- The face on which users bolt grippers to a 10 kg robot.
- Datum: the output face of the last reducer, x = 0, tool side +x.
- Tool side to ISO 9409-1-40-4-M6: rim 50 h8, recess 25 H7, four M6 on a 40 mm circle, 6 H7 pin hole on the same circle.
- Reducer: output 45 mm across, stands 3 mm out of a fixed housing of 56 mm; eight M3 threads on a 34 mm circle, and an open 8.4 mm bore in the middle that leads to the grease.
- Screw heads of the fixed housing reach to x −8, on a 65 mm circle.
- Zeroing: at the axis's zero a 5 mm gauge key goes into a notch here and into one in the rim of the fixed flange behind the reducer (75 mm across, notch from x −30 to −25), both in line with the pin hole.
- Keep the tool face within 12 mm of the datum, since length costs payload.
- Peak torque 23 N m; tools are changed often; coolant mist.
- Yearly need: 300.

Frequent tool changes wear threads and locating edges, and the holes crowd each other: only 1.8 mm stay between a screw head's sink and the nearest M6. C45 steel bears both where aluminium threads would soon strip. The piece is turned from bar, drilled, reamed and blackened.

It is 10 mm thick from the reducer to the tool face. Eight M3 heads are sunk between the M6 holes, with 6 mm of steel under them. At 3.5 kN each they grip 8 × 3.5 × 0.12 × 17 = 57 N m, over twice the peak.

The recess is 6 mm deep and leaves a closed floor. An O-ring groove behind it rings the reducer's open bore, so no grease gets out.

A 63 mm skirt reaches back to x −6.5. It laps the fixed housing by 3.5 mm with a 0.5 mm gap, which keeps spray off the output, and clears the screw heads by 1.5 mm. A notch in its edge takes the zeroing key.

CAD program (build123d, mm):

```python
"""Tool flange. Its axis is z, measured from the wrist centre: the brief's x = 0 is z = 75 (J6_FACE), and the tool side is +z."""

import math
from dataclasses import dataclass
from build123d import *

HAND = 85  # wrist centre to the tool face
WORLD = Location()
STOCK = 3  # on cast faces that are machined
ZERO_KEY = 5
PITCH = {3: 0.5, 4: 0.7, 5: 0.8, 6: 1, 8: 1.25, 10: 1.5, 12: 1.75}
TAP_DRILL = {3: 2.5, 4: 3.3, 5: 4.2, 6: 5, 8: 6.8, 10: 8.5, 12: 10.2}
CLEAR = {3: 3.4, 4: 4.5, 5: 5.5, 6: 6.6, 8: 9, 10: 11, 12: 13.5}
SINK = {3: 6, 4: 8, 5: 10, 6: 11, 8: 14, 10: 18, 12: 20}
DRILL_POINT = 140
ACROSS = {"X": ((1, 0, 0), (0, 1, 0), (0, 0, 1)), "Y": ((0, 1, 0), (1, 0, 0), (0, 0, 1)), "Z": ((0, 0, 1), (1, 0, 0), (0, 1, 0))}


def face(way, level, spot=(0, 0)):
    """A place on the face at that level, with z looking out of it; spot holds the two other coordinates."""
    normal, u, v = map(Vector, ACROSS[way[1]])
    return Location(Plane(normal * level + u * spot[0] + v * spot[1], x_dir=u, z_dir=normal * (1 if way[0] == "+" else -1)))


def polar(radius, angle, centre=(0, 0)):
    return centre[0] + radius * math.cos(math.radians(angle)), centre[1] + radius * math.sin(math.radians(angle))


def ring(pcd, count, start=0, centre=(0, 0)):
    return [polar(pcd / 2, start + 360 * k / count, centre) for k in range(count)]


def spun(profile):
    """A solid of revolution about z from (diameter, z) corners."""
    return Solid.revolve(Face(Wire.make_polygon([(d / 2, 0, z) for d, z in profile])), 360, Axis.Z)


@dataclass
class Feature:
    way: str  # the side that it is cut from
    level: float
    spots: list

    frame = WORLD

    def on(self, frame):
        self.frame = frame
        return self

    def places(self, lift=0):
        return [self.frame * face(self.way, self.level, spot) * Pos(0, 0, lift) for spot in self.spots]


@dataclass
class Holes(Feature):
    """Drilled, tapped or reamed holes, depth below level; sink is a counterbore (diameter, height) above it."""
    d: float
    depth: float
    kind: str = "drill"
    through: bool = True
    sink: tuple = None
    fine: float = None  # pitch, if it isn't the coarse one

    @property
    def pitch(self):
        return self.fine or PITCH[self.d]

    @property
    def drill(self):
        return {"drill": self.d, "tap": self.d - self.fine if self.fine else TAP_DRILL.get(self.d), "ream": round(self.d - 0.2, 1)}[self.kind]

    @property
    def drill_depth(self):
        return self.depth + (0 if self.through else 2.5 * self.pitch if self.kind == "tap" else 1)

    def cutter(self):
        top = [(0, self.sink[1]), self.sink, (self.sink[0], 0), (self.d, 0)] if self.sink else [(0, 0), (self.d, 0)]
        if self.through:
            return spun([*top, (self.d, -self.depth), (0, -self.depth)])
        tip = self.drill_depth + self.drill / 2 / math.tan(math.radians(DRILL_POINT / 2))
        step = [(self.d, -self.depth), (self.drill, -self.depth)] if self.drill != self.d else []
        return spun([*top, *step, (self.drill, -self.drill_depth), (0, -tip)])


def tapped(way, level, spots, size, depth, through=False, sink=None):
    return Holes(way, level, spots, size, depth, "tap", through, sink)


def reamed(way, level, spots, d, depth, through=False):
    return Holes(way, level, spots, d, depth, "ream", through)


@dataclass
class Flat(Feature):
    """A milled face, round (diameter,) or oblong (length, width, corner); all within height above it is taken away."""
    size: tuple
    height: float = STOCK + 1

    def cutter(self):
        if len(self.size) == 1:
            return Solid.make_cylinder(self.size[0] / 2, self.height)
        outline = Face.make_rect(*self.size[:2])
        return Solid.extrude(outline.fillet_2d(self.size[2], outline.vertices()) if self.size[2:] else outline, (0, 0, self.height))


def zero_notch(way, level, spot, size, height):
    """One of two notches across a joint: at the axis's zero the gauge key goes into both."""
    return Flat(way, level, [spot], (*size, 2), height)


@dataclass
class Groove(Feature):
    """A face groove for an O-ring."""
    d: float
    width: float = 3
    depth: float = 1.5
    cord: float = 2

    @property
    def o_ring(self):
        return self.d - self.cord, self.cord

    def ring_place(self):
        return self.places(self.cord / 2 - self.depth)[0]

    def cutter(self):
        return spun([(self.d - self.width, 0), (self.d + self.width, 0), (self.d + self.width, -self.depth), (self.d - self.width, -self.depth)])


def machine(*features):
    for feature in features:
        cutter = feature.cutter()
        with Locations(*feature.places()):
            add(cutter, mode=Mode.SUBTRACT)


@dataclass(frozen=True)
class Wave:
    """Strain wave unit with its own crossed roller bearing. The output face is z = 0; depths run down from it."""
    rating: str
    size: int
    ratio: int
    od: float
    body: float
    proud: float  # the output stands out of the housing
    flange: tuple
    end: float
    output: tuple  # diameter, thickness, bore
    case_bolts: tuple  # circle, count, thread, first angle
    output_bolts: tuple  # circle, count, thread, first angle
    grams: tuple  # housing, output, input


WAVE_J6 = Wave("unit size 14 with Oldham hub, 80 to 1, 7.8 N m, crossed roller bearing for 74 N m", 14, 80, 75, 56, 3, (11, 25), 28, (45, 9, 8.4), (65, 8, 3, 22.5), (34, 8, 3, 22.5), (370, 110, 40))
PORT_GROOVE = 14
NOSE_X = 42
J6_PLATE_T = 8
J6_FACE = NOSE_X + J6_PLATE_T + WAVE_J6.flange[1]
TOOL_RIM, TOOL_PCD, TOOL_RECESS, TOOL_SKIRT = 50, 40, 25, 63  # ISO 9409-1-40-4-M6
RIM_D, RECESS_D = TOOL_RIM - 0.02, TOOL_RECESS + 0.01  # the middles of h8 and H7
TOOL_BOLTS = Holes("+Z", J6_FACE + 6, ring(*WAVE_J6.output_bolts[:2], 22.5), CLEAR[3], 6, sink=(SINK[3], HAND - J6_FACE - 6))
TOOL_THREADS = tapped("+Z", HAND, ring(TOOL_PCD, 4, 45), 6, HAND - J6_FACE, True)
TOOL_PIN = reamed("+Z", HAND, [polar(TOOL_PCD / 2, 90)], 6, 6.5)
TOOL_GROOVE = Groove("-Z", J6_FACE, [(0, 0)], PORT_GROOVE)
TOOL_ZERO = zero_notch("+Z", J6_FACE - 1, (0, TOOL_SKIRT / 2), (ZERO_KEY, 6), 5)  # in line with the pin hole


def revolved(profile):
    with BuildSketch(Plane.XZ) as section:
        Polygon(*[(d / 2, z) for d, z in profile], align=None)
    return section.sketch


def turned(section):
    """The half section of a piece from its outside and its bore, both listed from the bottom up."""
    return revolved([*section[0], *section[1][::-1]])


TOOL_BACK, TOOL_STEP = J6_FACE - 6.5, HAND - 6
TOOL_SECTION = (
    [(TOOL_SKIRT - 1, TOOL_BACK), (TOOL_SKIRT, TOOL_BACK + 0.5), (TOOL_SKIRT, TOOL_STEP - 1), (TOOL_SKIRT - 2, TOOL_STEP), (RIM_D, TOOL_STEP), (RIM_D, HAND - 0.5), (RIM_D - 1, HAND)],
    [(WAVE_J6.body + 1, TOOL_BACK), (WAVE_J6.body + 1, J6_FACE - 2.5), (WAVE_J6.output[0] + 1, J6_FACE - 2.5), (WAVE_J6.output[0], J6_FACE - 2), (WAVE_J6.output[0], J6_FACE), (0, J6_FACE), (0, HAND - 6), (RECESS_D, HAND - 6),
     (RECESS_D, HAND - 0.5), (RECESS_D + 1, HAND)])

with BuildPart() as flange:
    revolve(turned(TOOL_SECTION), Axis.Z)
    machine(TOOL_BOLTS, TOOL_THREADS, TOOL_PIN, TOOL_GROOVE, TOOL_ZERO)

result = flange.part
```
